- A floppy right ear for a toy puppy; the child turns it and it stays there.
- Datum: where its seat meets the head, 20.3 mm from the head's middle. The seat's axis points outward, 12° toward the front, and rises 38°.
- Seat, half in each of two head shells: 7.5 mm bore; a recess 9.1 mm wide and 0.7 mm deep outside; a flat shoulder 2.6 mm deep; behind it a room 12.4 mm across and 3.3 mm long.
- During assembly the ear must hold itself in one open half.
- The head bulges 8.3 mm further out than the datum, about 27 mm below it.
- The toy may be 85 mm wide, so the ear may reach 22 mm out from the datum.
- Pulled along the axis with 90 N for 10 s. Children chew and bend it.
- 200,000 a year.

Grip, softness and a 90 N pull point to one piece of fairly hard TPE, 85 Shore A, injection moulded.

The ear turns on a 7.7 mm peg. This is 0.2 mm over the bore, so friction holds the pose without a spring. The pull gives 90 / 46.6 mm² = 1.9 MPa in the peg. A flange 12 mm wide and 3.2 mm thick takes it to the flat shoulder.

An 8.8 mm collar sits in the outer recess. Collar and flange stand 1.7 mm apart on 1.9 mm of plastic, so they pinch the seat like a grommet. That keeps the ear in the open half shell.

The flap hangs 41 mm down and is up to 7.6 mm thick. It bows outward past the head's bulge, with a hollow on the inner side, and reaches about 17 mm from the datum. The mould parts through the peg and along the flap's thickest line. The flap must flex off the steel that forms its hollow; then it needs no slide.

CAD program (CadQuery, mm):

```python
"""Right ear. The origin is the datum and z points up. Outward is -x, which is turned 12° toward the front with the seat's axis."""

import math
import cadquery as cq

SOFT_BORE, SOFT_FLANGE_D, SOFT_FLANGE, SOFT_PINCH, SOFT_LEAD = 7.5, 12, 3.2, 0.2, 0.8
HEAD_TILT = 15
EAR_RISE = 40
EAR_ROWS = [(-41, 10.9, 1.8, 6.4, 4.4), (-37, 11.6, 2.1, 7, 5), (-33, 12.3, 2.7, 7.3, 6.8), (-30, 12.8, 3.2, 7.5, 10.2), (-25, 13.1, 3.7, 7.5, 12.2),
            (-18, 12.2, 3.8, 7, 13), (-10, 9.7, 3.6, 6.2, 13), (-5, 7.2, 3.5, 5.8, 12.4), (0, 3.9, 3.6, 5.6, 11), (4.5, 0.4, 3.4, 5.4, 9.5)]
EAR_END, EAR_COLLAR_D, EAR_SINK, EAR_NECK = 4, 8.8, 0.7, 2.6
DISH_AT, DISH_RADII, DISH_LEAN = (6.2, 3.2, -21.6), (8.4, 13.5), 10  # the hollow on the side toward the head
EAR_PEG_RISE = math.degrees(math.asin(math.sin(math.radians(EAR_RISE)) * math.cos(math.radians(HEAD_TILT))))


def squircle(turn, fullness):
    """The point of a unit superellipse that lies in the direction turn."""
    c, s = math.cos(math.radians(turn)), math.sin(math.radians(turn))
    reach = (abs(c) ** fullness + abs(s) ** fullness) ** (-1 / fullness)
    return reach * c, reach * s


def row_at(rows, place):
    """The sizes between two rows, on curves that never overshoot them."""
    k = sum(row[0] <= place for row in rows)
    if k in (0, len(rows)):
        return rows[max(k - 1, 0)][1:]
    a, b, c, d = (rows[min(max(i, 0), len(rows) - 1)] for i in range(k - 2, k + 2))
    step, sizes = c[0] - b[0], []
    t = (place - b[0]) / step
    for i in range(1, len(a)):
        rate = (c[i] - b[i]) / step
        before, after = ((q[i] - p[i]) / (q[0] - p[0]) if p is not q else rate for p, q in ((a, b), (c, d)))
        start, end = (2 * rate * other / (rate + other) if rate * other > 0 else 0 for other in (before, after))
        sizes.append(b[i] + (c[i] - b[i]) * t * t * (3 - 2 * t) + step * t * (1 - t) * (start * (1 - t) - end * t))
    return sizes


def loop(points):
    edge = cq.Edge.makeSpline([cq.Vector(*p) for p in points], periodic=True, parameters=list(range(len(points) + 1)))
    return cq.Wire.assembleEdges([edge])


def soft_peg(seat):
    """Half the section of the ear's peg, from its end up to its neck; the flange's face lies at the depth seat."""
    flange, end = SOFT_FLANGE_D / 2, -seat - SOFT_FLANGE
    return [(0, end), (flange - SOFT_LEAD, end), (flange, end + SOFT_LEAD), (flange, -seat - 0.3), (flange - 0.3, -seat), ((SOFT_BORE + SOFT_PINCH) / 2, -seat)]


def ear_sections():
    """Lens-shaped sections from the tip to the top, rounded off at both ends."""
    low, high, sections = EAR_ROWS[0][0], EAR_ROWS[-1][0], []
    for turn in range(4, 177, 4):
        z = (low + high) / 2 - (high - low) / 2 * math.cos(math.radians(turn))
        size = math.sqrt(1 - max(1 - min(z - low, high - z) / EAR_END, 0) ** 2)
        x, thick, front, rear = row_at(EAR_ROWS, z)
        ring = [squircle(turn, 2) for turn in range(-90, 270, 20)]
        sections.append(loop([(x + size * thick * c, size * (rear if s > 0 else front) * s, z) for c, s in ring]))
    return sections


def ear_dish():
    return (
        cq.Workplane("XZ")
        .moveTo(0, DISH_RADII[1])
        .ellipseArc(*DISH_RADII, 90, 270)
        .close()
        .revolve(360, (0, 0), (0, 1))
        .rotate((0, 0, 0), (0, 1, 0), -DISH_LEAN)
        .translate(DISH_AT)
    )


def make_left_ear():
    # Collar and flange pinch the seat like a grommet, so the ear stays in the open face shell
    collar, sunk = EAR_COLLAR_D / 2, -EAR_SINK - SOFT_PINCH / 2
    peg = (
        cq.Workplane("XZ")
        .polyline([*soft_peg(EAR_NECK - SOFT_PINCH / 2), ((SOFT_BORE + SOFT_PINCH) / 2, sunk), (collar, sunk), (collar, 0.3), (collar - 1.6, 2.2), (0, 2.2)])
        .close()
        .revolve(360, (0, 0), (0, 1))
        .rotate((0, 0, 0), (0, 1, 0), 90 - EAR_PEG_RISE)
    )
    return cq.Workplane(obj=cq.Solid.makeLoft(ear_sections())).cut(ear_dish()).union(peg)


result = make_left_ear().mirror("YZ")
```
